Inboard of its left wheel, the tail of the mower's body must be shut low down, so that hands and feet can't reach the blades from the rear. Design that panel.

Origin: on the ground under the middle of the drive axle; x forward, y left, z up, in mm.
- Inboard, it meets the tail panel at y = 98. Above, it meets the fender panel at z = 110. Both joints reach forward to x = −96.
- Dowels, 4 mm: (−103, 98, 75), (−103, 112, 110) and (−100.5, 185, 110).
- The neighbours' outer skin is at x = −110 up to y = 118, and at −105 from y = 140. The tail's hem is at z = 44.
- The wheel's inner rim is at y = 227.5; the body can shift 10 toward it.
- The blades sweep a circle of 112 radius round x = 225, y = 0.

A foot may push with 50 N at the hem. Sun, rain, painted white. 40 a year.

This is a small guard with two joined edges and two free ones. I print it in ASA, which stands sun and takes paint, upside down on its flat upper joint, with support under the hem's rib, which stands up to 11 mm out from the skin.

It runs from y = 98 to 200, leaving 27.5 mm to the wheel, well over the 10 mm shift. The skin is 3 mm and continues the tail's step from x = −110 to −105.

The hem ends 44 mm above the ground. A foot jams there at the instep, but a hand slides under, and a child's arm can reach the blades, about 240 mm further in. So the panel misses the need for hands. A hem low enough to stop them would drag in the grass, so the panel carries a warning to keep hands out from under the mower, and children off the lawn while it mows. This is a 50 × 50 mm label of laminated outdoor vinyl, stuck on the hardened paint where the skin is flat, from y = 140 to 200. A label stops no hand, so the need stays missed, and whether the mower may be sold with this risk is the lead engineer's choice.

A bare skin would be weak. Held only at the top, it sees 50 N × 66 mm on 153 mm³, or 22 MPa, across the printed layers. So ribs run along both joints, 4 mm thick, and along the hem, 8 mm thick. They reach x = −96, which makes them 14 mm deep inboard and 9 mm deep outboard, skin included. They spread the push and give the adhesive a broad face.

The blind dowel holes are 3.2 mm deep, so they stay inside the 4 mm ribs.

The model, in CadQuery:

```python
"""Left apron."""

import cadquery as cq

DOWEL_D = 4
WALL, FLANGE_T = 3, 4
HEM_Z = 44
TAIL_X, TAIL_Y = -110, 118
APRON_Y, APRON_SEAM_Z, APRON_RIB = 200, 110, 14  # a ribbed apron shuts the tail down to the hem
WINDOW_X = -101
WINDOW_Y = 140
SEAM_Y = 98
SIDE_PINS = [(-103, 75)]  # (x, z) at SEAM_Y
LEVEL_PINS = [(-103, 112), (-100.5, 185)]  # (x, y) at APRON_SEAM_Z
SEAM_PIN_L = 6


def dowel_holes(length):
    """The blind holes for a dowel on both sides of a seam at z = 0, with their lead-ins."""
    r, deep = DOWEL_D / 2 + 0.1, length / 2 + 0.2
    half = [(r + 0.5, 0.1), (r, 0.6), (r, deep), (0, deep)]
    section = [*((a, -z) for a, z in half[::-1]), *half]
    return cq.Workplane("XZ").polyline(section).close().revolve(360, (0, 0), (0, 1))


def tail(wall, y):
    """The plan of the tail from y to the apron's outer end, wall inside the skin and as deep as the ribs."""
    skin = [(TAIL_X, y), (TAIL_X, TAIL_Y), (WINDOW_X - 4, WINDOW_Y), (WINDOW_X - 4, APRON_Y)]
    rib_x = TAIL_X + APRON_RIB
    return [*((x + wall, y) for x, y in skin), (rib_x, APRON_Y), (rib_x, y)]


apron = (
    cq.Workplane("XY", origin=(0, 0, HEM_Z))
    .polyline(tail(0, SEAM_Y))
    .close()
    .extrude(APRON_SEAM_Z - HEM_Z)
)

# the tail's ribs: along its seams and along its hem
rib_top = HEM_Z + 2 * FLANGE_T
room = (
    cq.Workplane("XY", origin=(0, 0, rib_top))
    .polyline(tail(WALL, SEAM_Y + FLANGE_T))
    .close()
    .extrude(APRON_SEAM_Z - FLANGE_T - rib_top)
)
apron = apron.cut(room)

holes = dowel_holes(SEAM_PIN_L)
for x, z in SIDE_PINS:
    apron = apron.cut(holes.rotate((0, 0, 0), (1, 0, 0), 90).translate((x, SEAM_Y, z)))
for x, y in LEVEL_PINS:
    apron = apron.cut(holes.translate((x, y, APRON_SEAM_Z)))

# The warning label, 50 x 50, goes on the flat outer skin between y = 140 and 200
result = apron
```
